Wanted: the left one of two upright members that tie an aircraft's catapult fitting and its two main frames to the belly shell.

**Where it sits.** Stations run aft, heights are from the seam. The frames' facing sides are at stations 945 and 1090; the front frame is 9 thick, the rear 15. The member is centred 29.5 left of the centre line. Keep everything above -45 free.

**The belly there.** Its inner face is at -120 at the front frame and -122 at the rear. It rises 0.2 per millimetre toward the outside. Water can fall on both sides of the member; the only drain between the frames is a 4 mm hole on the centre line, at station 1075.

**The catapult fitting.** A block 40 long and 22 high, on the front frame's rear face, centred at -93, passes straight through.

**Loads.** At launch 2 kN forward, from block to belly. In landing 2.5 kN upward from the belly at station 1025.

Fuel and damp may reach it. 150 a year.

Launch sets the thickness. The 2 kN leaves through the lower edge, of which 135 mm is glued. At 12 mm thick that is 2,000 / 1,620 = 1.23 MPa, which a good epoxy bond on plywood carries.

That only holds if all of the glued edge touches. The belly rises 2.4 mm across the thickness, so a square edge would bear on one corner. The part is therefore cut from birch plywood by laser, and its lower edge is then bevelled on a router to follow the shell.

A tenon 18 mm high at each end, centred at -66, passes through the frame: 9 mm long in front and 15 mm behind. In landing the rear one takes 1.4 kN, or 6.4 MPa of shear on 18 × 12 mm if the glued butt joint took nothing.

A notch open to the front, 40.1 × 22.2 mm, fits round the catapult block with room for glue, which takes the launch push on the faces above and below. That is 2,000 / (2 × 40 × 12) = 2.1 MPa, more than at the belly, and epoxy on plywood still carries it once the laser's char is sanded off both faces. The top edge is straight, at -50. All faces except the bonds are sealed.

Glued from frame to frame, the lower edge would dam the belly: water outside it could not reach the drain and would stand against the bond. A notch 10 mm wide at station 1075, level with the drain, lets it through and is kept free of glue. Its top is straight across the thickness, so it is 5 mm high at the outer face and 7.4 mm at the inner one, where the belly is lower. It costs 10 of the edge's 145 mm, which raises the launch stress there from 1.15 to 1.23 MPa.

The part in build123d (millimetres):

```python
"""Left keel. x is the station, y the height over the seam; z runs left from its inner face, 23.5 from the centre line."""

import functools
import math
from build123d import *

GLUE = 0.1
PLY, THICK_PLY, FIREWALL_PLY = 6, 9, 12
HULL = [(218, 56, 71, 44), (228, 66, 84, 55), (242, 75, 95, 65), (265, 82, 104, 73), (410, 98, 122, 87), (570, 111, 138, 98),
        (765, 120, 146, 112), (900, 120, 146, 121), (1060, 120, 146, 125), (1225, 120, 146, 121), (1365, 120, 146, 115),
        (1460, 118, 146, 111), (1590, 113, 137, 106), (1720, 107, 131, 99), (1880, 99, 125, 87), (2040, 90, 117, 74),
        (2200, 81, 107, 62), (2270, 78, 103, 58)]
FULLNESS, RIM_TURN = 2.3, 8  # the halves are superellipses, cut short at the seam for 3 degrees of draft
FRONT_MAIN = (936, THICK_PLY)
REAR_MAIN = (1090, THICK_PLY + PLY)
SHORT_TENON = 18
LAUNCH_Z = -93
BLOCK = (40, 22, 120)
KEEL_Y, KEEL_TOP, KEEL_TENON_Z = 29.5, -50, -66
DRAIN_X, DRAIN_NOTCH = 1075, (10, 5)  # water outside the keel runs through this notch to the belly's drain; height at the outer face


def between(rows, s):
    """A row at station s, on curves that pass through the given rows and never overshoot them."""
    rates = [[(v - u) / (b[0] - a[0]) for u, v in zip(a[1:], b[1:])] for a, b in zip(rows, rows[1:])]
    slopes = [rates[0], *([2 * p * q / (p + q) if p * q > 0 else 0 for p, q in zip(a, b)] for a, b in zip(rates, rates[1:])), rates[-1]]
    k = max(0, min(len(rows) - 2, sum(row[0] <= s for row in rows) - 1))
    h = rows[k + 1][0] - rows[k][0]
    t = (s - rows[k][0]) / h
    return [(1 + 2 * t) * (1 - t) ** 2 * a + t * (1 - t) ** 2 * h * p + t * t * (3 - 2 * t) * b + t * t * (t - 1) * h * q
            for a, b, p, q in zip(rows[k][1:], rows[k + 1][1:], slopes[k], slopes[k + 1])]


@functools.cache
def hull_row(s):
    return between(HULL, s)


def oval(turn):
    c, s = math.cos(math.radians(turn)), math.sin(math.radians(turn))
    r = (abs(c) ** FULLNESS + abs(s) ** FULLNESS) ** (-1 / FULLNESS)
    return r * c, r * s


def hull_inside(s, turn, half):
    """A point inside the upper (1) or lower (-1) half; turn runs from 0 at the right seam to 180 at the left, each 1 past it."""
    wide, high, deep = hull_row(s)
    (y, z), (rim_y, rim_z) = oval(90 + (turn - 90) * (1 - RIM_TURN / 90)), oval(RIM_TURN)
    return Vector(s, wide * y / rim_y, half * (((high if half > 0 else deep) + 1) * (z - rim_z) / (1 - rim_z) - 1))


def hull_normal(s, turn, half):
    along = hull_inside(s + 0.1, turn, half) - hull_inside(s - 0.1, turn, half)
    around = hull_inside(s, turn + 0.1, half) - hull_inside(s, turn - 0.1, half)
    return (along.cross(around) * -half).normalized()


def hull_point(s, turn, half, off):
    """The same point on a surface that lies off further out, at the same station."""
    n = hull_normal(s, turn, half)
    return hull_inside(s, turn, half) + Vector(0, n.Y, n.Z) * (off / (1 - n.X ** 2))


def hull_depth(s, y):
    """z of the bond line in the belly."""
    low, high = 0, 90
    while high - low > 0.001:
        middle = (low + high) / 2
        low, high = (middle, high) if hull_point(s, middle, -1, -GLUE).Y > y else (low, middle)
    return hull_point(s, low, -1, -GLUE).Z


def curve(points, **words):
    return Edge.make_spline([Vector(p) for p in points], parameters=list(range(len(points))), **words)


def main_frame_tenons(*places):
    with BuildSketch() as tenons:
        with Locations(*[(FRONT_MAIN[0], y) for y in places]):
            Rectangle(sum(REAR_MAIN) - FRONT_MAIN[0], SHORT_TENON, align=(Align.MIN, Align.CENTER))
    return tenons.sketch


def keel_outline(y):
    """Between the main frames and down to the belly, that far from the middle."""
    first, last = sum(FRONT_MAIN), REAR_MAIN[0]
    belly = [(s, hull_depth(s, y)) for s in (first + (last - first) * k / 8 for k in range(9))]
    with BuildSketch() as outline:
        with BuildLine():
            add(curve(belly))
            Polyline(belly[-1], (last, KEEL_TOP), (first, KEEL_TOP), belly[0])
        make_face()
    return outline.sketch


hand = -1

with BuildPart() as part:
    loft([Pos(0, 0, z) * keel_outline(KEEL_Y - FIREWALL_PLY / 2 + z) for z in (0, FIREWALL_PLY)], ruled=True)
    extrude(main_frame_tenons(KEEL_TENON_Z), amount=FIREWALL_PLY)
    with BuildSketch():
        with Locations((sum(FRONT_MAIN), LAUNCH_Z)):
            Rectangle(BLOCK[0] + GLUE, BLOCK[1] + 2 * GLUE, align=(Align.MIN, Align.CENTER))
        with Locations((DRAIN_X, hull_depth(DRAIN_X, KEEL_Y + FIREWALL_PLY / 2) + DRAIN_NOTCH[1])):
            Rectangle(DRAIN_NOTCH[0], 20, align=(Align.CENTER, Align.MAX))
    extrude(amount=FIREWALL_PLY, mode=Mode.SUBTRACT)
    if hand > 0:
        mirror(about=Plane.XY, mode=Mode.REPLACE)

result = part.part
```
